- Forms three walls of a hydraulic oil tank that stands in an engine bay and holds about 20 l.
- Datum: the centre of the tank's underside; x along the machine, y toward the pumps.
- Base plate: top face at z = 4 mm. Lid: underside at z = 464, 256 × 196 mm.
- The fourth wall is a flat sheet 244 mm wide, on the −y side, with its outer face at y = −90.5.
- Suction: a stub of 21 mm bore, on the pump side at x = 95, z = 36.
- A return filter, 48 mm across, hangs 150 mm down from the lid.
- Room: hull wall at y = −109, pump coils at y = +127.
- Load: the oil's own head; the tank breathes.
- Hot, oily and shaken by a diesel; 25 a year.

Folding three walls from one sheet leaves only two upright seams, both within reach from outside. The U is 250 × 190 mm outside and 460 mm high, to fill the space from base to lid.

The walls run 4.5 mm past the fourth sheet, which gives its fillet welds a ledge.

The load is small: 0.46 m of oil is 4 kPa, some 13 MPa in the widest 3 mm wall. The 3 mm is there for sound welds and against shaking. S235 welds easily and needs no coating where oil wets it.

The 21 mm suction hole has its lower edge about 21 mm above the base, so settled dirt stays behind.

The model, in build123d:

```python
"""Oil tank shell."""

from build123d import *

Y = Vector(0, 1, 0)
Z = Vector(0, 0, 1)
OIL_SIZE = (250, 190, 470)
OIL_T = 3
OIL_TOP_T = 6
OIL_OUTLET = Vector(95, OIL_SIZE[1] / 2, 36)


def outline(*corners, mode=Mode.ADD):
    """A polygon in the open sketch; a third number rounds its corner."""
    with BuildSketch() as shape:
        Polygon(*[c[:2] for c in corners], align=None)
        for c in corners:
            if len(c) > 2 and c[2]:
                fillet(shape.vertices().sort_by_distance((c[0], c[1], 0))[0], c[2])
    add(shape.sketch, mode=mode)


def bent(points, t, r):
    """The section of a folded sheet: one face runs through the points, the metal lies to their left, r is the inside radius, or one for each bend."""
    p = [Vector(*q) for q in points]
    left = [Z.cross(b - a).normalized() for a, b in zip(p, p[1:])]
    near, far, insides = [], [], (0, *r, 0) if isinstance(r, tuple) else [r] * len(p)
    for q, a, b, r in zip(p, [left[0], *left], [*left, left[-1]], insides):
        turn, inner = a.cross(b).Z, q + (a + b) * (t / (1 + a.dot(b)))
        radii = (0, 0) if abs(turn) < 1e-9 else (r + t, r) if turn > 0 else (r, r + t)
        near.append((q.X, q.Y, radii[0]))
        far.append((inner.X, inner.Y, radii[1]))
    outline(*near, *far[::-1])


def drill(d, way, depth, *mouths):
    """Holes from their mouths along way."""
    add([Solid.make_cylinder(d / 2, depth, Plane(m, z_dir=way)) for m in mouths], mode=Mode.SUBTRACT)


x, y = OIL_SIZE[0] / 2, OIL_SIZE[1] / 2
with BuildPart() as shell:
    with BuildSketch(Plane.XY.offset(4)):
        bent([(x, -y), (x, y), (-x, y), (-x, -y)], OIL_T, 6)
    extrude(amount=OIL_SIZE[2] - OIL_TOP_T - 4)
    drill(21, -Y, OIL_T, OIL_OUTLET)

result = shell.part
```
